This small wheel turns a camera platform by rolling on a flat, fixed ring.
- A stepper motor on the platform carries it. The shaft is 3 mm thick, with a flat 1 mm from its axis between 5.5 and 9.5 mm from the motor's face.
- The motor's bracket is 5 mm thick, so the wheel starts beyond it.
- The shaft lies 13.9 mm above the track. The tyre's middle belongs 8.5 mm from the motor's face, where the track's radius is 29.5 mm.
- The tyre is a silicone O-ring, 20 mm bore and 4 mm cord. It should be squeezed by about 0.6 mm, which presses with 5 N.
- The platform needs 0.05 N m.
- It runs dry under a dome. 25 a year.

To squeeze the tyre by 0.6 mm at a shaft height of 13.9 mm, its outside must have a radius of 14.5 mm. That fixes the groove. Its floor lies at 10.55 mm radius, so the 20 mm ring is stretched by about 5% and holds itself without glue.

The groove is round like the cord and 1.45 mm deep, so more than half of the cord stands out. The wheel body, 24 mm across, can't touch the track. At 6 mm wide it leaves a lip of about 1 mm on each side of the ring, and starts 0.5 mm beyond the bracket.

Turning the platform takes 0.05 / 0.0295 = 1.7 N at the track. With 5 N of pressure, a friction of 0.34 is enough, and silicone on nylon should give that.

A D-shaped bore with 0.3 mm of play fits the flatted shaft, and adhesive fills the gap. The wheel is sintered in PA12, as loads are tiny.

CAD program (CadQuery, mm):

```python
"""Pan wheel. The shaft's axis is z, and z = 0 is the tyre's middle, 8.5 mm from the motor's face."""

import math

import cadquery as cq

PLAY = 0.3
PAN_WHEEL_R = 14.5
PAN_CORD = 4


def flatted(d, flat, start, end):
    """A D-shaped shaft or bore; flat is measured from its axis."""
    half = math.sqrt((d / 2) ** 2 - flat ** 2)
    return (
        cq.Workplane("XY", origin=(0, 0, start))
        .moveTo(flat, -half)
        .lineTo(flat, half)
        .threePointArc((-d / 2, 0), (flat, -half))
        .close()
        .extrude(end - start)
    )


wheel = cq.Workplane("XY", origin=(0, 0, -3)).circle(PAN_WHEEL_R - 2.5).extrude(6)

# a soft O-ring is stretched into it, and presses on the track with 5 N
groove = (
    cq.Workplane("XZ")
    .center(PAN_WHEEL_R - PAN_CORD / 2 + 0.05, 0)
    .circle(PAN_CORD / 2)
    .revolve(
        360,
        (-(PAN_WHEEL_R - PAN_CORD / 2 + 0.05), 0, 0),
        (-(PAN_WHEEL_R - PAN_CORD / 2 + 0.05), 1, 0),
    )
)

result = wheel.cut(groove).cut(flatted(3 + PLAY, 1 + PLAY / 2, -3, 3))
```
